Please design the shroud that holds a fan under a finned heat sink and makes its air pass between the fins.

All sizes are from the centre of the sink base's underside, z up. The base is 134 mm in x by 110 in y. Its fins run along y, fill x = ±50.8 and hang down to z = -32. There are no fins between x = 30.8 and 39.2, on either side. Screws come from below at (±62, ±45), through the shroud and the sink into the housing.

The fan is 80 x 80 x 25 mm with a 76 mm bore, weighs 85 g and blows upward. Its four M3 screws stand on a 71.5 mm square and come from below. Its upper face must lie at z = -34, so that its lower end enters a duct on the floor. Air should leave only at the two y ends. The space is dry, at up to about 50 °C. We need 400 a year.

The shroud has to close the fins' sides and underside but leave both ends open. A hat section does that with four bends in one strip of 1.5 mm galvanised sheet, 110 mm long like the sink.

The side walls stand 1.45 mm outside the last fins and the floor lies 0.5 mm below the tips, so little air slips past. The flanges lie flat on the sink's base and share its four screws, through 3.4 mm holes. The 76 mm opening matches the fan's bore.

The fan weighs only 0.085 x 9.81 = 0.8 N, but 1.5 mm of sheet holds just three turns of M3 thread. I draw collars 1.3 mm high at the fan holes and tap them, which gives 2.8 mm of thread and saves loose nuts in a closed space. The collars rise 0.8 mm past the fin tips. They can do so because they stand at x = ±35.75, where the fins are missing.

The model, in build123d:

```python
"""Fan cover. The underside of the sink's base, the brief's z = 0, lies at z = -20 here."""

from math import radians, tan
from build123d import *

DRAFT = 1
T = 1.5
COLLAR_H = 1.3
PLATE, PELTIER = (110, 126, 10), (40, 40, 4)
PELTIERS = [(0, -22), (0, 22)]
CLAMP_SCREWS = [(x, y) for x in (-35, 35) for _, y in PELTIERS]
SINK = (134, 110)
SINK_BASE = 6
FIN_H = 32
FIN_PITCH = 5
FINS = [x for x in range(-50, 51, FIN_PITCH) if abs(x) != CLAMP_SCREWS[-1][0]]
SINK_TOP = -PLATE[2] - PELTIER[2]
SINK_UNDER = SINK_TOP - SINK_BASE
SHROUD_UNDER = SINK_UNDER - FIN_H - 2
SINK_SCREWS = [(x, y) for x in (-62, 62) for y in (-45, 45)]
FAN_HOLES, SMALL_FAN_HOLES = ([(x, y) for x in (-p / 2, p / 2) for y in (-p / 2, p / 2)] for p in (71.5, 32))
CUT = Mode.SUBTRACT
XY = Plane.XY
FACE = Plane.XZ


def lean(height, angle=DRAFT):
    return abs(height) * tan(radians(angle))


def posts(spots, d, z0, z1, taper=0, mode=Mode.ADD, plane=XY):
    """Round posts that narrow by taper on their way from z0 to z1."""
    with Locations(*seats(plane, spots, z0, z1 < z0)):
        low = (Align.CENTER, Align.CENTER, Align.MIN)
        if taper:
            Cone(d / 2, d / 2 - lean(z1 - z0, taper), abs(z1 - z0), align=low, mode=mode)
        else:
            Cylinder(d / 2, abs(z1 - z0), align=low, mode=mode)


def holes(spots, d, z0, z1, plane=XY, taper=0):
    posts(spots, d, z0, z1, taper, CUT, plane)


def bent(plane, line, z0, z1, r=T, t=T):
    """Sheet bent along a middle line, with inside radius r."""
    ways = [(Vector(b) - Vector(a)).normalized() for a, b in zip(line, line[1:])]
    turns = list(zip(map(Vector, line), ways[:1] + ways, ways + ways[-1:]))
    corners = [(at + Vector(0, 0, side * t / 2).cross(a + b) / (1 + a.dot(b)), side * a.cross(b).Z) for side in (-1, 1) for at, a, b in turns[::-side]]
    with BuildSketch(plane.offset(z0)) as s:
        Polygon(*(corner for corner, _ in corners), align=None)
        for corner, inside in corners:
            if inside:
                fillet(s.vertices().sort_by_distance(corner)[0], r if inside > 0 else r + t)
    extrude(s.sketch, z1 - z0, dir=plane.z_dir)


def collars(spots, z, way=1, plane=XY):
    """Drawn collars, tapped M3, on the sheet's face at z."""
    posts(spots, 3 + T, z, z + way * COLLAR_H, plane=plane)
    holes(spots, 3, z - way * T, z + way * COLLAR_H, plane)


def seats(plane, spots, z=0, flipped=False):
    return [plane.location * Pos(x, y, z) * Rot(180 * flipped, 0, 0) for x, y in spots]


x, high, low = FINS[-1] + 3, SINK_UNDER - T / 2, SHROUD_UNDER + T / 2
with BuildPart() as p:
    bent(FACE, [(-SINK[0] / 2, high), (-x, high), (-x, low), (x, low), (x, high), (SINK[0] / 2, high)], -SINK[1] / 2, SINK[1] / 2)
    holes([(0, 0)], 76, SHROUD_UNDER, 0)
    holes(SINK_SCREWS, 3.4, SHROUD_UNDER, 0)
    collars(FAN_HOLES, SHROUD_UNDER + T)

result = p.part
```
